Pallet carts roll in and out through the foot of a storage tower, and each is fed by a cable in an energy chain. The chain's lower run needs something to lie on.

- Datum: the inner faces of the tower's two posts on one side, and the top of the running bar, which carries the wheels and stands 20 mm above the cart rail's own top face. The posts are 150 mm wide, with their middles 1180 mm apart.
- The chain is 30 mm wide, and its middle runs 25 mm from the posts' faces.
- It must be carried from 400 mm in front of the front post's middle to the back of the rear post.
- Passing below: wheel hubs up to 115 mm high, which come within 31 mm of the posts, and fenders up to 110 mm high, within 10 mm.
- Passing beside: wheel rims up to 173 mm high, 65 mm from the posts.
- The load is the chain and one 12 mm cable. 50 pieces a year.

The chain has to lie over the hubs but beside the wheel rims, so there is a ledge at most 65 mm wide to be had, starting above 115 mm. A rolled angle fits it: 50 x 30 x 4 in S235, set 125 mm above the running bar, which is 145 mm above the rail's own top face. It clears the hubs by 10 mm and the rims by 15.

The 30 mm leg stands against the posts and is welded there. The 50 mm leg points inward, and leaves 46 mm of floor for the 30 mm chain. The inner edge stays open, so the chain can roll up and down without catching a lip.

It is 1705 mm long, from 450 mm before the front post's middle to the rear post's back face. The front end overhangs the post by 375 mm, which is harmless under a cable's weight. A folded channel would need a bending step for a second wall that isn't wanted. The ends are sawn and broken 0.4 mm.

The part in CadQuery (millimetres):

```python
"""Cart trough. X runs back from the front post's middle, Y inward from the posts' inner faces, and Z up from the trough's underside, 125 above the running bar."""

import cadquery as cq

EDGE_BREAK = 0.4
RACK_D = 1180
POST = (150, 150, 6)
CART_TROUGH = (50, 30, 4)
CART_TROUGH_Y = (-450, RACK_D + POST[1] / 2)


def angle(width, height, wall):
    return [(0, 0), (width, 0), (width, wall), (wall, wall), (wall, height), (0, height)]


def break_ends(bar, ways):
    """Chamfers the sawn ends that face these ways."""
    return bar.faces(ways).edges().chamfer(EDGE_BREAK)


start, end = CART_TROUGH_Y
trough = (
    cq.Workplane("YZ")
    .workplane(offset=start)
    .polyline(angle(*CART_TROUGH))
    .close()
    .extrude(end - start)
)
trough = break_ends(trough, "<X or >X")

result = trough
```
